This part houses 18 small pumps above a dry compartment with electrics. Datum: x = 0 middle, z = 0 underside; y runs rearwards (mm).

- Front, y = 111: lower body, 240 wide, M3 threads at x = ±112, z = 18.5 and 182.5.
- Two pump racks, 110.4 x 176, about 1 kg each and vibrating, lie on the plane y = 116, centred at x = ±55.5, z = 100.5; M3 holes ±44 and ±82 from centre. Nine motors each, 27.7 across, at 37 x 52 pitch, pass forwards with leads attached.
- Below, the base: M3 holes at (±112, 128) and (±112, 205), peg seats at (±113, 195). Its rear wall spans y = 224 to 227, with socket and switch at x = -62 and -28.
- Above, z = 201, the hood: M3 holes at (±112, 146) and (±112, 200), peg seats at (±113, 173).
- Rear cover, 3 thick, at y = 224: M3 holes at x = ±112, z = 6 and 195. Its lower edge is cut out up to z = 3.3 between x = ±107.3, and up to z = 12 from x = 42 to 82, for floor and drain.
- A burst hose, 1.2 L/min, must not reach the electrics.
- 50 a year.

The leak decides the floor. It is closed, and falls 1 in 50 from both sides to a 40 mm drain at x = 62, away from socket and switch. A 9 mm kerb along the rear guides water there, through a mouth 34 wide, in which 1.2 L/min stands about 5 deep. The floor laps over the base's rear wall, and the drain reaches 10 mm beyond. A flat lip of 3 mm is too little: a hanging drop is about 5 mm wide, so it touches the base's wall and can creep into the joint above the electrics. Over the last 4 mm the drain's underside slopes down at 45 degrees, to a drip edge 4 mm below the floor's underside. Even a drop that hangs wholly behind this edge is 5 mm clear of the wall. Two cheeks, 8 high, keep the water from running off the drain's sides, right beside the wall. They stand 1 mm inside the cover's cut-out, so the cover still goes on from the rear.

The front wall is 5 mm thick, the length of the brass inserts that hold the racks. It has two windows of 104.7 x 152: the motors need 131.7 of that height, and the rest lets their leads through.

I print it in PETG on this front wall. Side walls, floor and ledges then all stand upright and need no support; nor does the drip edge, at 45 degrees. Ledges 10 wide and 12 high along the side walls, top and bottom, take the other inserts. The screws into the lower body are 224 mm apart across two separate prints, so their holes are slots, 3.4 x 4, pointing to the pattern's middle.

The part in CadQuery (millimetres):

```python
"""Rear body. The pump house. Its front wall carries the racks; its floor falls to the drain, and laps over the base's rear wall"""

import math

import cadquery as cq

WIDTH, DEPTH = 240, 360
HALF = WIDTH / 2
WALL = 3
INNER = HALF - WALL
SEAM = 0.5  # chamfer where two sections meet
TRAY_FRONT = -133
REAR = TRAY_FRONT + DEPTH
SPLIT = 111  # front sections meet rear sections, so that each fits the bed
BODY_H = 201
POST, LEDGE_H = 10, 12  # posts and ledges that take the inserts
POST_X = INNER - POST / 2
FLANGE = 5  # under an M3x10 screw
PEG_D, PEG_H = 6, 1.6  # conical pegs locate each section on the one below
DRAIN_X, DRAIN_W, KERB_H, FLOOR_FALL = 62, 40, 9, 0.02
DRAIN_L, DRIP_H = 10, 4  # the drain's reach beyond the base, and its drip edge: a hanging drop is about 5 wide
CHEEK_T, CHEEK_H, CHEEK_GAP = 2, 8, 1  # cheeks on the drain, and their gap to the cover's cut-out
WINDOW_H = 152  # before the racks: the motors pass with their leads on
CLEAR_D = 3.4
SCREW_TRAVEL = 0.6
INSERT_D, INSERT_L = 4, 5  # M3 heat-set inserts
MOTOR_D = 27.7
PUMP_PITCH_X = 37
MIDDLE_ROW = BODY_H / 2
RACK_X = 1.5 * PUMP_PITCH_X
RACK_SCREW_X, RACK_SCREW_Z = 44, 82
RACK_Y = SPLIT + FLANGE


def block(x0, x1, y0, y1, z0, z1):
    return (
        cq.Workplane("XY")
        .box(abs(x1 - x0), abs(y1 - y0), abs(z1 - z0), centered=False)
        .translate((min(x0, x1), min(y0, y1), min(z0, z1)))
    )


def both_sides(x, ys):
    return [(s * x, y) for s in (-1, 1) for y in ys]


def screw_slot(x, z):
    """Each points to the middle of the pattern, so two prints that have shrunk unequally still go together."""
    angle = math.degrees(math.atan2(z, x))
    return (
        cq.Workplane("XZ", origin=(x, SPLIT, MIDDLE_ROW + z))
        .slot2D(SCREW_TRAVEL + CLEAR_D, CLEAR_D, angle)
        .extrude(-FLANGE)
    )


def rear_insert_holes(x, y, w, h):
    """Four holes, bored forwards from y."""
    return (
        cq.Workplane("XZ", origin=(x, y, MIDDLE_ROW))
        .rect(w, h, forConstruction=True)
        .vertices()
        .circle(INSERT_D / 2)
        .extrude(INSERT_L + 1.5)
    )


back, side = REAR - WALL, INNER - POST
left, right = DRAIN_X - DRAIN_W / 2, DRAIN_X + DRAIN_W / 2
mouth = DRAIN_W / 2 - CHEEK_GAP - CHEEK_T  # half the width between the cheeks

body = (
    block(-HALF, HALF, SPLIT, back, 0, BODY_H)
    .edges("|Y or (|Z and <Y)")
    .chamfer(SEAM)
    .cut(block(-INNER, INNER, RACK_Y, back, WALL, BODY_H))
)
for z in (0, BODY_H - LEDGE_H):
    for s in (-1, 1):
        body = body.union(block(s * side, s * INNER, RACK_Y, back, z, z + LEDGE_H))

windows = (
    cq.Workplane("XZ", origin=(0, SPLIT, MIDDLE_ROW))
    .pushPoints([(-RACK_X, 0), (RACK_X, 0)])
    .rect(2 * PUMP_PITCH_X + MOTOR_D + 3, WINDOW_H)
    .extrude(-FLANGE)
    .edges("|Y")
    .fillet(6)
)
body = body.cut(windows)

floor = (
    cq.Workplane("XZ", origin=(0, back, 0))
    .polyline([
        (-side, 0), (side, 0), (side, WALL + FLOOR_FALL * (side - right)), (right, WALL), (left, WALL),
        (-side, WALL + FLOOR_FALL * (side + left)),
    ])
    .close()
    .extrude(back - RACK_Y)
)
kerb = (
    cq.Workplane("YZ", origin=(0, back, WALL))
    .polyline([(0, 0), (0, KERB_H), (-2, KERB_H), (-2 - KERB_H, 0)])
    .close()
    .extrude(side, both=True)
)
body = (
    body.union(floor)
    .union(kerb)
    .cut(block(DRAIN_X - mouth, DRAIN_X + mouth, back - 2 * KERB_H, back, WALL, WALL + KERB_H))
    .union(block(-side, side, back, REAR, 0, WALL))
)

# the drain reaches beyond the base, to a drip edge
drain = (
    cq.Workplane("YZ", origin=(DRAIN_X, REAR, 0))
    .polyline([(0, 0), (DRAIN_L - DRIP_H, 0), (DRAIN_L, -DRIP_H), (DRAIN_L, WALL), (0, WALL)])
    .close()
    .extrude(DRAIN_W / 2, both=True)
)
body = body.union(drain)
for s in (-1, 1):  # cheeks, from the kerb to the drip edge
    body = body.union(
        block(DRAIN_X + s * mouth, DRAIN_X + s * (mouth + CHEEK_T), back, REAR + DRAIN_L, WALL, WALL + CHEEK_H)
    )

for x in (-POST_X, POST_X):
    for z in (-RACK_SCREW_Z, RACK_SCREW_Z):
        body = body.cut(screw_slot(x, z))

base_holes = (
    cq.Workplane("XY")
    .pushPoints(both_sides(POST_X, (128, 205)))
    .circle(INSERT_D / 2)
    .extrude(INSERT_L + 1.5)
)
hood_holes = (
    cq.Workplane("XY", origin=(0, 0, BODY_H))
    .pushPoints(both_sides(POST_X, (146, 200)))
    .circle(INSERT_D / 2)
    .extrude(-(INSERT_L + 1.5))
)
body = body.cut(base_holes).cut(hood_holes)
for s in (-1, 1):
    body = body.cut(rear_insert_holes(s * RACK_X, RACK_Y, 2 * RACK_SCREW_X, 2 * RACK_SCREW_Z))
body = body.cut(rear_insert_holes(0, back, 2 * POST_X, BODY_H - LEDGE_H))

for y, z, up in ((195, 0, -1), (173, BODY_H, 1)):
    for s in (-1, 1):
        peg = cq.Solid.makeCone(
            PEG_D / 2, PEG_D / 2 - PEG_H, PEG_H,
            pnt=cq.Vector(s * (POST_X + 1), y, z), dir=cq.Vector(0, 0, up),
        )
        body = body.union(cq.Workplane(obj=peg))

result = body
```
